An electronics case on an outdoor drone must keep out spray to IP54, and its lid comes off for service. This part seals the joint.

- The case's rim is 194 × 50 mm over its outside, with 5 mm corners, and its walls are 2.5 mm thick.
- Six screw bosses, 10 mm across, widen the rim at (0, ±20) and (±92, ±20) mm from the centre.
- At each screw a round stop on the lid, 5.6 mm across, stands on the boss. The stops hold lid and rim 1.4 mm apart.
- Both faces are painted and slightly rough.
- It must not reach into the mouth, where boards are lifted out.
- 10 a year, plus spares.

The gap is fixed at 1.4 mm, so thickness is the main choice. A 2 mm sheet is squeezed by 30%, enough to fill a rough painted face without a heavy load on the lid.

Soft closed-cell silicone foam suits this. An open-cell foam would soak up water and let it through at this squeeze, and neoprene or PVC foam gives off hydrogen chloride under the laser. A solid rubber of that thickness would push much harder between the screws and bow the lid.

The outline follows the rim exactly: a 2.5 mm band with a 10 mm round at each screw. At the screws it has 6 mm holes, which clear the 5.6 mm stops by 0.2 mm all round, so no foam is caught under a stop. A 2 mm ring of foam remains round each hole and seals the screw as well.

It is one closed piece without a joint, cut from sheet by laser. At this number a cutting die isn't worth making.

CAD program (OpenSCAD, mm):

```openscad
// Case gasket.

$fn = 96;

CASE_W = 194;
CASE_H = 50;
CASE_WALL = 2.5;
CASE_R = 5;
LID_SCREWS = [for (x = [-92, 0, 92], y = [-20, 20]) [x, y]];
GASKET_T = 2;
LID_STOP_D = 5.6;

module rounded_rect(w, h, r) {
    hull()
        for (x = [-1, 1], y = [-1, 1])
            translate([x * (w / 2 - r), y * (h / 2 - r)])
                circle(r);
}

module at_lid_screws() {
    for (p = LID_SCREWS)
        translate(p)
            children();
}

module case_rim() {
    difference() {
        rounded_rect(CASE_W, CASE_H, CASE_R);
        rounded_rect(CASE_W - 2 * CASE_WALL, CASE_H - 2 * CASE_WALL, CASE_R - CASE_WALL);
    }
    at_lid_screws()
        circle(CASE_R);
}

module gasket() {
    linear_extrude(GASKET_T)
        difference() {
            case_rim();
            at_lid_screws()
                circle(LID_STOP_D / 2 + 0.2);
        }
}

gasket();
```
